On a hydraulic scissor lift table, the front lower outer arm ends in a knee joint that takes the pull of one cylinder. The arm is a steel tube, 100 × 50 mm with 6 mm walls. Design the eye that holds the knee pin in its end.

Seen from the middle of the table, with the pin's axis as datum and the arm running left:

- The tube's upper edge is 27 mm above and its lower edge 73 mm below. Its end is cut at 45°, passing 23 mm below right of the pin, and its side walls are cut to a 54 mm circle round it.
- The pin is 30 mm and does not turn in the eye. An 18 mm threaded insert for its keeper crosses the arm 40.6 mm left and 10.9 mm below.
- On the inner side, the next arm's bush flange is 8 mm from the tube's face. Leave 0.5 mm of play.
- On the outer side, the pin's keeper lies flat on the tube's face, so the eye must not stand out there.

The pin pulls along the arm, away from it, with 33 kN at each of 100,000 lifts and 47 kN at most. The pull acts 60 mm inward of the arm's middle plane. We need 300 a year.

The pull tries to draw the eye out of the tube and, being 60 mm to one side, to wrench it round as well. So the eye is one solid piece with a tongue that reaches 80 mm from the pin into the arm. It is milled from S355 flat bar, which welds well to the tube.

Round the pin it is 53.9 mm across and 57.5 mm long. The steel beside the bore has 23.9 × 57.5 = 1374 mm², so 47 kN gives a mean of 34 N/mm². But the pull lies 56.25 mm inward of the eye's own middle, and this moment adds 47,000 × 56.25 / (23.9 × 57.5² / 6) = 201 N/mm² at the inner end. That makes 235 N/mm², against a yield of 335 N/mm² for S355 bar of this thickness. The eye stands 7.5 mm out of the arm's inner face, which leaves the 0.5 mm of play.

The tongue is 37.5 mm thick in the tube's 38 mm, and its lower edges are bevelled by 4 mm to clear the tube's inner corners. Its end follows the 45° cut and stands 4 mm proud, as a ledge for the weld. The keeper's insert passes through the tongue and pins it to both walls. A 9.5 mm radius eases the corner between eye and tongue.

The pin's bore is finished after welding.

The part in CadQuery (millimetres):

```python
"""Front knee eye. Takes the cylinders' pull in solid steel round the pin. Its tongue reaches into the lower outer arm, is welded along cope and slant, and is pinned through by the keeper's insert."""

import math
import cadquery as cq

WELD_PLAY = 0.1  # comes off what is slipped into a hole and welded there
ARM_H, ARM_W = 100, 50
DRIVEN_ARM_T = 6
BOSS_D, NOSE_ANGLE = 54, 45
END_V = ARM_H / 2 - BOSS_D / 2
MIDDLE = (0, 0)
TONGUE_L, TONGUE_TOP, TONGUE_ROOT, TONGUE_PLAY, KNEE_BEVEL = 80, 11, 9.5, 0.5, 4  # of the knee eyes, from their pin
TONGUE_W, TONGUE_DROP = ARM_W - 2 * DRIVEN_ARM_T - TONGUE_PLAY, END_V + ARM_H / 2 - DRIVEN_ARM_T - TONGUE_PLAY
INNER_Y, OUTER_Y = 330, 390
ARM_FACE = OUTER_Y + ARM_W / 2
PIN_D = 30
END_PLAY = 0.5
BUSH = (PIN_D, 34, 26, 42, 2)  # bore, seat, length, flange, wall
BUSHED_HALF = ARM_W / 2 + BUSH[4]
PIN_BOSS_L = ARM_FACE - INNER_Y - BUSHED_HALF - END_PLAY
KEEPER_REACH = 42
INSERT_D = 18
KEEPER_TURN = 15  # at the high end of the lower outer arms
SEAT_LEAD = 1


def polar(at, reach, angle):
    return at[0] + reach * math.cos(math.radians(angle)), at[1] + reach * math.sin(math.radians(angle))


KNEE_INSERT = polar(MIDDLE, KEEPER_REACH, 180 + KEEPER_TURN)  # from the knee pin


def knee_outline():
    """A knee eye from the side: the round nose, the arm's slanted end, and the tongue."""
    r = (BOSS_D - WELD_PLAY) / 2
    nose = polar(MIDDLE, r, -NOSE_ANGLE)
    heel = nose[0] - (nose[1] + TONGUE_DROP) * math.tan(math.radians(NOSE_ANGLE))
    return (
        cq.Workplane("XZ")
        .moveTo(-TONGUE_L, TONGUE_TOP)
        .lineTo(-math.sqrt(r**2 - TONGUE_TOP**2), TONGUE_TOP)
        .threePointArc(polar(MIDDLE, r, 45), nose)
        .lineTo(heel, -TONGUE_DROP)
        .lineTo(-TONGUE_L, -TONGUE_DROP)
        .close()
    )


r, bore = (BOSS_D - WELD_PLAY) / 2, PIN_D / 2

tongue = (
    knee_outline()
    .extrude(TONGUE_W / 2, both=True)
    .edges("|Y").edges(">Z").edges(">X").fillet(TONGUE_ROOT)
    .edges("|X").edges("<Z").chamfer(KNEE_BEVEL)
)

boss = (
    cq.Workplane("XY", origin=(0, ARM_W / 2, 0))
    .polyline([
        (bore, SEAT_LEAD - PIN_BOSS_L), (bore + SEAT_LEAD, -PIN_BOSS_L), (r - 1, -PIN_BOSS_L), (r, 1 - PIN_BOSS_L),
        (r, -KNEE_BEVEL), (r - KNEE_BEVEL, 0), (bore + SEAT_LEAD, 0), (bore, -SEAT_LEAD),
    ])
    .close()
    .revolve(360, (0, 0, 0), (0, 1, 0))
)

holes = (
    cq.Workplane("XZ")
    .circle(bore)
    .pushPoints([KNEE_INSERT])
    .circle(INSERT_D / 2)
    .extrude(PIN_BOSS_L, both=True)
)

result = tongue.union(boss).cut(holes)
```
